Wanted: a removable cover for the lower side of a machine, under a pair of folding doors. A technician should take it off without lying on the floor.

All sizes are from the middle of the opening, at the top of the sill.

- The opening is 760 mm wide between flush neighbours. The doors start 647 mm up.
- Two frame posts stand behind it, their faces 25 mm inside the outer plane. An M4 screw comes outward through each, 357 mm either side of the middle and 607 mm up.
- From inside, a deck at 587 mm blocks any reach further down.
- The sill is a 1.9 mm sheet ledge, 25 mm deep and hollow below. Its design is still open.

The panel carries no load beyond a knock or a knee. It must not rattle, and no fastener may show. We build 80 a year, alike for left and right.

With no reach below the deck, screws can only hold the top. The foot needs something that hooks in by itself.

The panel is a 1.9 mm DC01 tray, 752 × 641 mm and 25 mm deep. That leaves 4 mm each side and brings its back against the posts. The upright flanges turn in again as 30 mm lips. These lie on the posts and hold the two M4 threads, so the screws come from inside.

At the bottom each upright flange runs on as a tab, 9 mm wide and 12 mm long, which drops into a slot in the sill. Its corners are chamfered by 2 mm so that it finds the slot. To remove the panel, undo two screws, tip its top outward, lift it by 12 mm and take it away.

The tabs are part of the laser-cut blank and cost no extra piece or weld. The panel is symmetrical, so one part fits both sides.

The model, in FreeCAD:

```python
"""Side panel."""

import math

import FreeCAD as App
import Part
from FreeCAD import Vector


def pair(pitch, about=0):
    return about - pitch / 2, about + pitch / 2


def rect(w, h, r=0, about=(0, 0)):
    (u0, u1), (v0, v1) = pair(w, about[0]), pair(h, about[1])
    return [(u0, v0, r), (u1, v0, r), (u1, v1, r), (u0, v1, r)]


SHEET = 1.9
PAN = 25
LIP = 30
SEAM, DOOR_GAP = 3, 4
SILL_TOP = 213
WAIST = 857
COVER_Y = 457
MULLION_Y = (1213, 1314)
SIDE_PANEL = (MULLION_Y[0] - COVER_Y - DOOR_GAP, WAIST - SILL_TOP - SEAM)
SIDE_PANEL_Z = (SILL_TOP + WAIST) / 2
SIDE_PANEL_SCREW_Z = 820
PANEL_TAB = (9, 12)
SIDE_PANEL_SCREWS = pair(714)


def outline(axis, at, points):
    """A face across X or Z; its square corners are rounded where r > 0 and chamfered where r < 0."""
    def place(p):
        return Vector(at, p.x, p.y) if axis == "X" else Vector(p.x, p.y, at)

    edges, ends = [], []
    for before, here, after in zip(points[-1:] + points[:-1], points, points[1:] + points[:1]):
        p, r = Vector(here[0], here[1], 0), here[2]
        a = (Vector(before[0], before[1], 0) - p).normalize()
        b = (Vector(after[0], after[1], 0) - p).normalize()
        first, last = place(p + a * abs(r)), place(p + b * abs(r))
        if r > 0:
            middle = place(p + (a + b) * (r * (1 - math.sqrt(0.5))))
            corner = Part.Arc(first, middle, last).toShape()
        elif r < 0:
            corner = Part.makeLine(first, last)
        else:
            corner = None
        ends.append((first, corner, last))
    for (first, corner, last), following in zip(ends, ends[1:] + ends[:1]):
        if corner:
            edges.append(corner)
        edges.append(Part.makeLine(last, following[0]))
    return Part.Face(Part.Wire(edges))


def prism(axis, start, end, points):
    way = Vector(1, 0, 0) if axis == "X" else Vector(0, 0, 1)
    return outline(axis, start, points).extrude(way * (end - start))


def bent(line, t):
    """The section of sheet that lies left of a line, bent with an inside radius of one thickness."""
    points = [Vector(u, v, 0) for u, v in line]
    runs = [(b - a).normalize() for a, b in zip(points, points[1:])]
    near, far = [], []
    for p, a, b in zip(points, runs[:1] + runs, runs + runs[-1:]):
        turn = a.cross(b).z
        q = p + Vector(-a.y - b.y, a.x + b.x, 0) * (t / (1 + a.dot(b)))
        radii = (0, 0) if abs(turn) < 1e-9 else (2 * t, t) if turn > 0 else (t, 2 * t)
        near.append((p.x, p.y, radii[0]))
        far.append((q.x, q.y, radii[1]))
    return near + far[::-1]


def fold(axis, start, end, line, t=SHEET):
    return prism(axis, start, end, bent(line, t))


def tray(w, h, depth, lip):
    """A panel with its face on y = 0 and four flanges; the upright ones end in return lips."""
    x, z, relief = w / 2, h / 2, 2 * SHEET + 0.2
    line = [(lip - x, depth), (-x, depth), (-x, 0), (x, 0), (x, depth), (x - lip, depth)]
    upright = fold("Z", relief - z, z - relief, line)
    level = fold("X", relief - x, x - relief, [(depth, z), (0, z), (0, -z), (depth, -z)])
    return upright.fuse(level).removeSplitter()


def make_side_panel():
    """Stands in the sill by two tabs; its two screws lie above the deck, behind the folding door.

    z = 0 is the middle of the panel's height, 322 mm above the top of the sill; y runs inward from the outer face.
    """
    (w, h), (wide, reach) = SIDE_PANEL, PANEL_TAB
    part = tray(w, h, PAN, LIP)
    for x in pair(w - SHEET):
        tab = prism("X", *pair(SHEET, x), rect(wide, 2 * reach, -2, (PAN / 2, -h / 2)))
        part = part.fuse(tab).removeSplitter()
    for x in SIDE_PANEL_SCREWS:
        base = Vector(x, PAN - SHEET - 1, SIDE_PANEL_SCREW_Z - SIDE_PANEL_Z)
        part = part.cut(Part.makeCylinder(4 / 2, SHEET + 2, base, Vector(0, 1, 0)))  # tapped M4
    return part


result = make_side_panel()
Part.show(result)
```
